Each of an ROV's two lamps needs a watertight body for a 25 mm LED module that draws 41 W, behind a 30 × 6 mm glass with a 30 × 1.5 mm O-ring, at 3.5 MPa in fresh or sea water. The body sits in a 32.6 mm opening in an 8 mm frame, whose front face is the datum, on two M3 screws 23 mm either side of its axis; foam leaves a 56 mm hole round it, and a cover lies 20.5 mm ahead. A ring threaded M36 × 1 holds the glass, and the cable enters from behind through an M10 × 1 gland; 300 bodies are needed a year.

Heat and pressure settle this part. It is turned from 6061-T6 and anodised, with 27 mm of solid metal behind the LED, so the 41 W spreads into a body that the sea washes. Only the gland's thread and a 4.4 mm hole for the cores pass through that metal, both off centre.

The sea loads the glass with 3.5 × 707 mm² = 2.5 kN. It rests on a ledge between 26.4 mm diameter, where a 0.2 mm chamfer ends, and 30 mm, at 15.5 MPa. The O-ring lies in a 1.2 mm gap round the front edge of the glass, squeezed by 20%. Glass seat and thread are cut in one chucking.

A 54 mm flange, 3 mm thick, seats on the frame and carries the two screws. The 32 mm rear body drops into the opening. The front ends at 17 mm, which leaves 3.5 mm under the cover for the ring's lip.

The part in CadQuery (millimetres):

```python
"""Lamp housing."""

import cadquery as cq

LAMP_SCREW_R = 23
SCREW_CLEAR = 3.4
EDGE, BORE_EDGE = 0.4, 0.2
GLASS_D, GLASS_T, LAMP_THREAD, LAMP_FRONT, LAMP_BACK, LAMP_FLANGE, LED_Z, LAMP_LEAD_R, LAMP_CORES_R = 30, 6, 36, 17, -20, 3, 7, 8, 10.2

back_r = 32 / 2
flange_r = LAMP_SCREW_R + 4
thread_r = LAMP_THREAD / 2
groove_r = thread_r - 0.8
led_r = 26 / 2
glass_r = (GLASS_D + 0.2) / 2
ring_r = (GLASS_D + 2.4) / 2
glass_z = LAMP_FRONT - GLASS_T
ring_z = LAMP_FRONT - 2

# (r, z) with z rising outside and falling inside
profile = [
    (0, LAMP_BACK),
    (back_r - EDGE, LAMP_BACK),
    (back_r, LAMP_BACK + EDGE),
    (back_r, 0),
    (flange_r - EDGE, 0),
    (flange_r, EDGE),
    (flange_r, LAMP_FLANGE - EDGE),
    (flange_r - EDGE, LAMP_FLANGE),
    (groove_r, LAMP_FLANGE),
    (groove_r, LAMP_FLANGE + 2),
    (thread_r, LAMP_FLANGE + 2),
    (thread_r, LAMP_FRONT - EDGE),
    (thread_r - EDGE, LAMP_FRONT),
    (ring_r + BORE_EDGE, LAMP_FRONT),
    (ring_r, LAMP_FRONT - BORE_EDGE),
    (ring_r, ring_z),
    (glass_r + BORE_EDGE, ring_z),
    (glass_r, ring_z - BORE_EDGE),
    (glass_r, glass_z),
    (led_r + BORE_EDGE, glass_z),
    (led_r, glass_z - BORE_EDGE),
    (led_r, LED_Z),
    (0, LED_Z),
]
housing = cq.Workplane("XZ").polyline(profile).close().revolve(360, (0, 0, 0), (0, 1, 0))

# Clearance holes for the screws
housing = (
    housing.copyWorkplane(cq.Workplane("XY", origin=(0, 0, LAMP_FLANGE)))
    .pushPoints([(0, -LAMP_SCREW_R), (0, LAMP_SCREW_R)])
    .circle(SCREW_CLEAR / 2)
    .cutBlind(-LAMP_FLANGE)
)

# M10x1 for the lead; threads are plain, at the major diameter
lead = cq.Workplane("XY", origin=(LAMP_LEAD_R, 0, LAMP_BACK))
housing = housing.copyWorkplane(lead).circle(9 / 2).cutBlind(12)
housing = housing.copyWorkplane(lead).circle(10 / 2).cutBlind(9)

# Passage for the cores, from the LED seat into the lead hole
housing = (
    housing.copyWorkplane(cq.Workplane("XY", origin=(LAMP_CORES_R, 0, LED_Z)))
    .circle(4.4 / 2)
    .cutBlind(-(LED_Z - LAMP_BACK - 11))
)

result = housing
```
